We need the plate that holds 96 pipette tips in a box and snaps out by hand when empty. Datum: centre of its seating plane, z up, mm.

The box's opening is 112 × 76. Ledges 1 thick reach in to y ±35.3 for x within ±33, and to x ±53.3 around y ±16. Slots through them, 11.4 long, lie at x ±26 (y 36.3 to 38) and y ±16 (x 54.3 to 56), on both sides. At x 0 the rim, which rises to z 1, has notches 6.6 wide, outward from y ±37.5 and free down to z −2.5.

Tips sit on a 9 mm grid, 12 × 8. The barrel is 7.0 at the shoulder and narrows 0.021 per mm; the shoulder ring is 7.7, with ribs to 8.2. Tips stand 16 above the shoulder, under a lid roof at z 26. The lid's long walls are at y ±39.2.

A row of twelve may be pushed with 240 N. Expect ethanol, bleach and 121 °C. Yearly need: 500,000.

A row pushed with 240 N bends the plate across the 70.6 mm between the long ledges, so I make it 7 mm deep. Pockets cored from below leave sleeves about 1.2 mm thick, which mould evenly and guide each barrel with 0.1 mm of play. The shoulder lies on a ledge 0.4 mm below the top.

Eight pairs of pointed prongs, 5 mm long, find the slots before the plate lands. On each long side a tab rocks on two webs 0.7 mm thick. Its barb reaches 0.45 mm under the box's ledge, 6.25 mm below the webs, so it frees after about 4° of turn. A buffer stops the ear after about 0.8 mm, so a hard pinch does not tear the webs.

It is injection moulded in medical polypropylene, which flexes at the webs and stands 121 °C. The leg's edges lean 4° so that the two mould halves can form the barb without slides.

The part in CadQuery (millimetres):

```python
"""Deck."""

from math import radians, tan
import cadquery as cq

COLUMNS, ROWS, PITCH = 12, 8, 9  # SBS 96-well grid
WALL = 1
DRAFT = 0.6
SHUT_OFF = 4  # degrees, of edges along which a mould's halves shut on each other
LEAN, SHUT_LEAN = tan(radians(DRAFT)), tan(radians(SHUT_OFF))
PLAY = 0.2
LATCH_PLAY = 0.25
RIM_L = 114
RIM_W = 78
RIM_R = 2.5
BAY_DEPTH = 2.7
SHORT_BAY_Y = 16
SIDES = [cq.Location((0, 0, 0), (0, 0, 1), a) for a in (0, 180)]
DECK_L, DECK_W, DECK_H, DECK_R = 110, 74, 7, 1.5
FLANGE_IN, FLANGE_H = WALL + PLAY, 0.8
GUIDE_PLAY, COUNTERBORE_D, COUNTERBORE_H = 0.1, 8.4, 0.4
POCKET = 3.4  # cored between the sleeves
PRONG_X, PRONG_SPAN, PRONG_ROOT, PRONG_END, PRONG_H, PRONG_T = 26, 11, 4.5, 1.6, 5, 1
PRONG_POINT, PRONG_LEAD = 2, 1  # the point's length, and how far its edge slopes in
OUTER_BEVEL, INNER_BEVEL = 0.45, 0.2  # of the point's two faces
PRONGS = [side * cq.Location((s * PRONG_X, RIM_W / 2, 0)) for side in SIDES for s in (-1, 1)]
PRONGS += [
    cq.Location((0, 0, 0), (0, 0, 1), a) * cq.Location((s * SHORT_BAY_Y, RIM_L / 2, 0))
    for a in (90, 270)
    for s in (-1, 1)
]
TAB_W, TAB_H, TAB_R = 14, 9.5, 2.4
TAB_Y, TAB_T, TAB_Z, TAB_GAP, RECESS_Y = 37.6, 0.8, 1.4, 1, 36
WEB_W, WEB_T, WEB_Z, BUFFER_W, BUFFER_DEPTH = 4, 0.7, 5, 2, 2.5
LEG_W, LEG_T, LEG_DOWN, LEG_PLAY, BARB_W, BARB_BITE = 6, 1.2, 2.3, 0.1, 3.6, 0.45
NOTCH_Y = TAB_Y - LEG_PLAY
BARB_Y, BARB_Z = NOTCH_Y - BARB_BITE, -WALL - LATCH_PLAY
WEB_X = (TAB_W - WEB_W) / 2 - PLAY
BUFFER_Y = BARB_Y + BARB_Z * SHUT_LEAN  # the steel that forms the barb's top passes it
SHOULDER_D = 8.2
BARREL_D = 7


def downward(z):
    """A level workplane that extrudes downward."""
    return cq.Workplane(cq.Plane(origin=(0, 0, z), xDir=(-1, 0, 0), normal=(0, 0, -1)))


def both_sides(y):
    """The middle of each long side, y out from the centre."""
    return [(0, y), (0, -y)]


def rim_outline(inset):
    return (
        cq.Sketch()
        .rect(RIM_L - 2 * inset, RIM_W - 2 * inset)
        .vertices()
        .fillet(RIM_R - inset)
    )


def squeeze_tab():
    """A rocker on two webs. Its barb hooks under the base's ledge; pinching its ear swings the barb out."""
    toe = (TAB_Y + PLAY, -LEG_DOWN)
    rocker = (
        cq.Workplane("YZ")
        .polyline([
            toe,
            (TAB_Y + TAB_T, -LEG_DOWN),
            (TAB_Y + LEG_T, BARB_Z),
            (TAB_Y + TAB_T, TAB_H),
            (TAB_Y + (TAB_H - WEB_Z) * LEAN, TAB_H),
            (TAB_Y, WEB_Z),
            (TAB_Y, BARB_Z),
        ])
        .close()
        .extrude(TAB_W / 2, both=True)
    )
    top = TAB_W / 2 - (TAB_H - TAB_Z) * LEAN
    foot = LEG_W / 2 - (TAB_Z + LEG_DOWN) * SHUT_LEAN
    face = (
        cq.Sketch()
        .polygon([
            (foot, -LEG_DOWN),
            (LEG_W / 2, TAB_Z),
            (TAB_W / 2, TAB_Z),
            (top, TAB_H),
            (-top, TAB_H),
            (-TAB_W / 2, TAB_Z),
            (-LEG_W / 2, TAB_Z),
            (-foot, -LEG_DOWN),
            (foot, -LEG_DOWN),
        ])
        .vertices(">Y")
        .fillet(TAB_R)
    )
    rocker = rocker.intersect(cq.Workplane("XZ").placeSketch(face).extrude(-RIM_W))
    barb = (
        cq.Workplane("YZ")
        .polyline([toe, (TAB_Y + PLAY, BARB_Z), (BARB_Y, BARB_Z), (BARB_Y, BARB_Z - PLAY)])
        .close()
        .extrude(BARB_W / 2, both=True)
    )
    web_l = TAB_Y - RECESS_Y + 2 * PLAY
    webs = (
        cq.Workplane("XY", origin=(0, RECESS_Y - PLAY + web_l / 2, WEB_Z))
        .pushPoints([(-WEB_X, 0), (WEB_X, 0)])
        .box(WEB_W, web_l, WEB_T)
    )
    return rocker.union(barb).union(webs)


def deck_pockets():
    """What is cored out from below: the room between the sleeves, a wall short of the tabs' recesses."""
    outline = (
        cq.Sketch()
        .rarray(PITCH, PITCH, COLUMNS + 1, ROWS + 1)
        .rect(POCKET, POCKET, angle=45)
        .reset()
        .rect(DECK_L - 2 * WALL, DECK_W - 2 * WALL, mode="i")
        .push(both_sides(RECESS_Y - WALL / 2))
        .rect(3 * PITCH, WALL, mode="s")
        .reset()
    )
    return cq.Workplane("XY").placeSketch(outline).extrude(DECK_H - WALL, taper=DRAFT)


# Cored plate, with a flange that lies inside the base's rim
plate_outline = cq.Sketch().rect(DECK_L, DECK_W).vertices().fillet(DECK_R)
deck = cq.Workplane("XY").placeSketch(plate_outline).extrude(DECK_H, taper=DRAFT)
flange = cq.Workplane("XY").placeSketch(rim_outline(FLANGE_IN)).extrude(FLANGE_H, taper=DRAFT)
deck = deck.union(flange)

# A squeeze tab in a recess on each long side; a buffer behind its ear takes a hard pinch
recesses = (
    downward(DECK_H)
    .pushPoints(both_sides(RECESS_Y + BAY_DEPTH / 2))
    .rect(TAB_W + 2 * TAB_GAP, BAY_DEPTH)
    .extrude(DECK_H, taper=DRAFT)
)
buffers = (
    cq.Workplane("XY")
    .pushPoints(both_sides(BUFFER_Y - BUFFER_DEPTH / 2))
    .rect(BUFFER_W, BUFFER_DEPTH)
    .extrude(TAB_H, taper=DRAFT)
)
deck = deck.cut(recesses).union(buffers).cut(deck_pockets())
tab = squeeze_tab().val()
for side in SIDES:
    deck = deck.union(cq.Workplane(obj=tab.moved(side)))

# Pairs of pointed prongs lead the deck into the base's slots
edge, knee = PRONG_SPAN / 2, PRONG_POINT - PRONG_H
outer, inner = -FLANGE_IN, -FLANGE_IN - PRONG_T
prong_side = (
    cq.Workplane("YZ")
    .polyline([
        (outer, 0),
        (outer, knee),
        (outer - OUTER_BEVEL, -PRONG_H),
        (inner + INNER_BEVEL, -PRONG_H),
        (inner, knee),
        (inner, 0),
    ])
    .close()
    .extrude(PRONG_SPAN, both=True)
)
prongs = (
    cq.Workplane("XZ", origin=(0, outer, 0))
    .polyline([
        (edge, 0),
        (edge - PRONG_ROOT, 0),
        (edge - PRONG_END, -PRONG_H),
        (edge - PRONG_LEAD, -PRONG_H),
        (edge + knee * LEAN, knee),
    ])
    .close()
    .extrude(PRONG_T)
    .intersect(prong_side)
    .mirror("YZ", union=True)
    .val()
)
for place in PRONGS:
    deck = deck.union(cq.Workplane(obj=prongs.moved(place)))

# Each hole: a sloping counterbore, the ledge for the tip's shoulder, and a guiding sleeve
ledge, guide = DECK_H - COUNTERBORE_H, (BARREL_D + GUIDE_PLAY) / 2
hole = (
    cq.Workplane("XZ")
    .polyline([
        (0, 0),
        (guide - ledge * LEAN, 0),
        (guide, ledge),
        ((SHOULDER_D + GUIDE_PLAY) / 2, ledge),
        (COUNTERBORE_D / 2, DECK_H),
        (0, DECK_H),
    ])
    .close()
    .revolve(360, (0, 0, 0), (0, 1, 0))
    .val()
)
holes = (
    cq.Workplane("XY")
    .rarray(PITCH, PITCH, COLUMNS, ROWS)
    .eachpoint(lambda place: hole.moved(place))
)
deck = deck.cut(holes)

result = deck
```
